Each wheel of an outdoor patrol vehicle has a powder-coated aluminium hub face. A cover should close it and give the wheel a clean outside.

The datum is the hub's flat outer face.
- The face is flat from 96 to 131 mm across. In its middle a boss rises 7.5 mm, 48 mm across at its top and sloping down to 96 mm.
- The hub has no screw holes on this side, and none may be added.
- The cover may stand out 15 mm at most.
- It turns with the wheel at up to 231 rpm, and meets sun, rain, grit and light knocks from kerbs.
- Quantity: 400 a year.

With no holes allowed in the hub, the cap is bonded on. Its rim is a flat ring, 131 mm outside and 2.8 mm wide, standing on the hub's flat face.

ASA keeps its colour in sunlight, and 400 a year justify a simple injection mould. The wall is 2 mm nearly everywhere, so it cools evenly. The outside narrows all the way from the rim to a flat 97 mm across, so the tool opens straight along the axis without slides. It parts at the rim, where the edge gate is too.

The cap stands out 11 mm. Its inside is 9 mm above the hub face and clears the 7.5 mm boss by 1.5 mm. Rounded steps, R6 and R3 outside, let kerbs glance off.

The part in FreeCAD (millimetres):

```python
"""Wheel cap. z runs outward along the wheel's axis, and the hub's flat outer face lies at z = 24."""

import math
import FreeCAD as App
import Part
from FreeCAD import Vector

CAP_D, CAP_FLAT_D, CAP_TOP, CAP_WALL = 131, 100, 35, 2
DRUM_FACE = 24


def path(corners):
    """Closed wire of straights and arcs through corners (radius, z) or (radius, z, corner radius)."""
    points, runs = [Vector(c[0], 0, c[1]) for c in corners], []
    for k, (corner, point) in enumerate(zip(corners, points)):
        if len(corner) < 3 or not corner[2]:
            runs.append((point,))
            continue
        back = (points[k - 1] - point).normalize()
        on = (points[(k + 1) % len(points)] - point).normalize()
        half = back.getAngle(on) / 2
        leg = corner[2] / math.tan(half)
        middle = (back + on).normalize() * (corner[2] / math.sin(half) - corner[2])
        runs.append((point + back * leg, point + middle, point + on * leg))
    edges = []
    for k, run in enumerate(runs):
        if len(run) == 3:
            edges.append(Part.Arc(*run).toShape())
        following = runs[(k + 1) % len(runs)][0]
        if (following - run[-1]).Length > 1e-4:
            edges.append(Part.LineSegment(run[-1], following).toShape())
    return Part.Wire(edges)


def shifted(corners, by):
    """The corners of an open line that runs so far to the left of the given one; radii follow."""
    points, out = [Vector(c[0], 0, c[1]) for c in corners], []
    for k, (corner, point) in enumerate(zip(corners, points)):
        a = (point - points[k - 1]).normalize()
        b = (points[(k + 1) % len(points)] - point).normalize()
        if k == 0:
            a = b
        elif k == len(points) - 1:
            b = a
        moved = point + Vector(-a.z - b.z, 0, a.x + b.x) * (by / (1 + a.dot(b)))
        turn = a.x * b.z - a.z * b.x
        radius = corner[2] - math.copysign(1, turn) * by if len(corner) > 2 else 0
        out.append((moved.x, moved.z, max(radius, 0)))
    return out


def turned(corners):
    """A round piece about z, from the corners (radius, z) of its half section."""
    return Part.Face(path(corners)).revolve(Vector(0, 0, 0), Vector(0, 0, 1), 360)


def wheel_cap_line(wall):
    """From the rim to the middle, wall under the outside: (radius, z)."""
    line = shifted([(CAP_D / 2, DRUM_FACE + 1.5), (CAP_FLAT_D / 2 + 3, CAP_TOP - 4, 6), (CAP_FLAT_D / 2, CAP_TOP, 3), (0, CAP_TOP)], wall)
    return [(CAP_D / 2 - 1.4 * wall, DRUM_FACE), *([] if wall else [(line[0][0] - 0.05, line[0][1])]), *line[1:]]


cap = turned([*wheel_cap_line(0), *wheel_cap_line(CAP_WALL)[::-1]])

result = cap
Part.show(result)
```
